A film code disc, 25.4 mm across, 0.2 thick and with an 11 mm bore, has to be carried on the tail of a motor shaft at up to 2,700 rpm, in 20,000 motors a year. The shaft's end is 7.99 mm in diameter and 7.8 mm long from a 10 mm shoulder, with a flat 0.5 mm deep on one side. The disc's rear face must lie 0.8 mm behind that shoulder so that it runs midway in a 1.8 mm reader slot, and the reader's body begins 8.2 mm from the axis; the disc must run true, and the part must come off again for service.

The disc has to be placed both along the shaft and about its centre, and turning gives both in one chucking: the 8 H6 bore, the nose and the face that carries the disc. I turn it from 6061 bar, which is light and quick to cut.

The nose is 0.8 mm long and butts against the shaft's shoulder, so the disc's place needs no gauge at assembly. At 10.98 mm it fits the disc's bore closely while the glue sets.

The outside is 15 mm, which passes the reader with 0.7 mm to spare and leaves a 3.5 mm wall. An M3 set screw halfway along the 6 mm body behind the disc gets seven threads in it and bears on the shaft's flat, so any burr it raises stays below the round and the hub still pulls off.

The part in build123d (millimetres):

```python
"""Disc hub. z = 0 is the face that carries the disc."""

from build123d import *

STUB_D = 8
DISC_BORE = 11
HUB_D = 15
HUB_L = 6
HUB_NOSE = 0.8
HUB_EDGE = 0.3
SET_D = 3
HUB_NOSE_D = DISC_BORE - 0.02
BASE = (Align.CENTER, Align.CENTER, Align.MIN)


def ring(points):
    """A half section of (radius, z) corners, ready to revolve about Z."""
    with BuildSketch(Plane.XZ) as section:
        Polygon(*points, align=None)
    return section.sketch


bore, nose, outer, edge = STUB_D / 2, HUB_NOSE_D / 2, HUB_D / 2, HUB_EDGE
with BuildPart() as hub:
    revolve(ring([(bore + edge, -HUB_NOSE), (nose - edge, -HUB_NOSE), (nose, edge - HUB_NOSE), (nose, 0), (outer, 0), (outer, HUB_L - edge),
                  (outer - edge, HUB_L), (bore + edge, HUB_L), (bore, HUB_L - edge), (bore, edge - HUB_NOSE)]), Axis.Z)
    with Locations(Location((0, 0, HUB_L / 2), (0, -90, 0))):
        Cylinder(SET_D / 2, HUB_D, align=BASE, mode=Mode.SUBTRACT)

result = hub.part
```
